- Arch over the rear of a mower's engine bay; door and cowl edges meet along it. 200 a year.
- Measured in the arch's own plane, which leans back 14 degrees, from its seats and the machine's centreline.
- Foot plates 10 thick are welded under its legs.
- The skins' outer faces lie 348 mm from the centreline and 544 mm up, with shoulders of radius 160. The arch should stand slightly proud of them.
- An air baffle is bolted between the legs, to faces 322 mm from the centreline, through 14 mm sleeves at heights 100, 140, 260 and 300.
- Latches screw into 12 mm bosses at height 55.
- Cowl hinge lugs are welded on top, 168 mm either side, and the roof's ledge in front.
- The 30 kg cooling pack leans on the baffle: 290 N at about 200 up.
- A gas strut pushes the right leg forward with up to 300 N, 352 up.

A bent box section makes the arch in one piece, with no welded corners to dress where everyone sees them. It is S235, 60 wide, 30 deep and 3 thick.

The depth follows from the neighbours: the baffle's faces at 322, and an outside at 352, 4 mm proud of the skins. The outer corner radius is 164, their shoulders' 160 and those 4, so at the middle of the arch's width the border stays nearly even, at 4 to 5 mm. On top its edges miss this: the skins are level there and the arch leans, so it stands about 12 mm above the doors' edges and lies about 4 mm below the cowl's. To stand proud of the cowl too, the top must rise 6 mm, to 554, and the air baffle's upper edge with it; the step at the doors then grows to 18 mm. The top is 548 mm up, and 376 mm of it is straight, enough for both hinge lugs.

The loads are small. The cooling pack gives each leg 145 N × 200 mm = 29 N m, and the strut adds at most 300 N × 352 mm = 106 N m to one: 135 N m, about 20 MPa.

The legs start at 10 mm, on the foot plates. After bending, holes are drilled through both walls of each leg: 14.3 mm for the baffle's sleeves and 12.3 for the latch bosses. Drilled earlier, they could shift with the bend.

CAD program (build123d, mm):

```python
"""Rear hoop."""

from build123d import *

BODY_X = 348
SHOULDER_R = 160
HOOP_W, HOOP_DEPTH, HOOP_WALL, HOOP_PROUD = 60, 30, 3, 4
HOOP_X, HOOP_R = BODY_X + HOOP_PROUD, SHOULDER_R + HOOP_PROUD
LATCH_BOSS_D = 12
STAY_SLEEVE_D = 14
REAR_HOOP_H = 548
FOOT_T = 10
REAR_LATCH_H = 55
STAY_MIDDLE, STAY_BOLTS = 200, (-100, -60, 60, 100)  # along the rear hoop from its foot, then from that middle


def rod(diameter, a, b, mode=Mode.ADD):
    way = Vector(b) - Vector(a)
    add(Solid.make_cylinder(diameter / 2, way.length, Plane(a, z_dir=way)), mode=mode)


def hoop(foot, top):
    """Box section bent to an arch in the plane y = 0."""
    with BuildPart() as arch:
        with BuildLine(Plane.XZ) as centre:
            x, z = HOOP_X - HOOP_DEPTH / 2, top - HOOP_DEPTH / 2
            FilletPolyline((x, foot), (x, z), (-x, z), (-x, foot), radius=HOOP_R - HOOP_DEPTH / 2)
        with BuildSketch(Plane((x, 0, foot))):
            RectangleRounded(HOOP_DEPTH, HOOP_W, 2 * HOOP_WALL)
            RectangleRounded(HOOP_DEPTH - 2 * HOOP_WALL, HOOP_W - 2 * HOOP_WALL, HOOP_WALL, mode=Mode.SUBTRACT)
        sweep(path=centre.wire())
    return arch.part


def sleeve_holes(diameter, heights):
    for z in heights:
        rod(diameter + 0.3, (-HOOP_X, 0, z), (HOOP_X, 0, z), Mode.SUBTRACT)


with BuildPart() as arch:
    add(hoop(FOOT_T, REAR_HOOP_H))
    sleeve_holes(STAY_SLEEVE_D, [STAY_MIDDLE + z for z in STAY_BOLTS])
    sleeve_holes(LATCH_BOSS_D, [REAR_LATCH_H])

result = arch.part
```
